Please design the sheet for a DC motor's armature core. Sheets are stacked to 52 mm, each turned slightly on the last, and bonded.

The core turns inside two magnets with a 56 mm bore, each 6 mm thick and 135 degrees wide, that send 1.3 mWb a pole through it. We want a 0.6 mm air gap. At 5,000 rpm the flux alternates at 83 Hz.

It presses onto a shaft seat of 16.03 mm, and must pass 4.2 N m. The commutator has 15 bars, one per slot. Each slot holds 32 wires of 0.85 mm, wound in through its mouth. Allow 0.35 mm for paper round the slot and a 0.6 mm wedge over the wires.

We use 52,000 sheets a year.

Flux that alternates at 83 Hz calls for thin electrical steel, and 52,000 sheets pay for a progressive die. I take M400-50A, 0.5 mm thick.

The air gap gives 54.8 mm outside. The bore is 16 mm, 0.03 under the shaft seat. There are 15 slots between parallel teeth, so the flux density stays level along each tooth. A magnet covers 15 × 135 / 360 = 5.6 teeth. At 3.6 mm wide and 52 mm long they offer 1,050 mm², or 1.24 T on average. Under one edge of each magnet that leaves too little room for the armature's own field at peak torque. 4.2 N m takes 42 A, or 21 A a wire, so 2.8 slots of 32 wires drive 1,880 A across 6.6 mm of gap and magnet. That adds 0.36 T in the gap and about 1.15 T in the teeth there, which saturate near 2 T. The motor then gives a little less torque per ampere, which I accept, as wider teeth would take room from the copper.

The slot floor lies 15.5 mm from the centre. The 7.5 mm of iron below it carries half the flux at 1.7 T, with some help from the shaft. Inside the paper, about 38 mm² is left for 18 mm² of copper, a fill that can be wound. The 2.2 mm mouth admits the wire. Slot floors have 0.8 mm corner radii.

The model, in CadQuery:

```python
"""Lamination."""

import math
import cadquery as cq

SLOTS, SHEET = 15, 0.5
SLOT_ANGLE = 360 / SLOTS
d, bore = 54.8, 16
tooth, root, top, mouth, corner = 3.6, 15.5, 25.7, 2.2, 0.8


def flank(x):
    """Half the width of a slot between parallel teeth, at x."""
    half = math.radians(SLOT_ANGLE / 2)
    return x * math.tan(half) - tooth / 2 / math.cos(half)


def slot_corners():
    """One slot of a lamination as (x, y), running out past the rim."""
    side = [(root, flank(root)), (top, flank(top)), ((2 * top + d / 2) / 3, mouth / 2), (d / 2 + 1, mouth / 2)]
    return [(x, -y) for x, y in side] + side[::-1]


slot = (
    cq.Workplane("XY")
    .polyline(slot_corners())
    .close()
    .extrude(SHEET)
    .edges("|Z and <X")
    .fillet(corner)
    .edges("|Z")
    .filter(lambda e: e.Center().x > top - 0.01)
    .fillet(SHEET / 2)
)

lamination = cq.Workplane("XY").circle(d / 2).circle(bore / 2).extrude(SHEET)
for i in range(SLOTS):
    lamination = lamination.cut(slot.rotate((0, 0, 0), (0, 0, 1), i * SLOT_ANGLE))

result = lamination
```
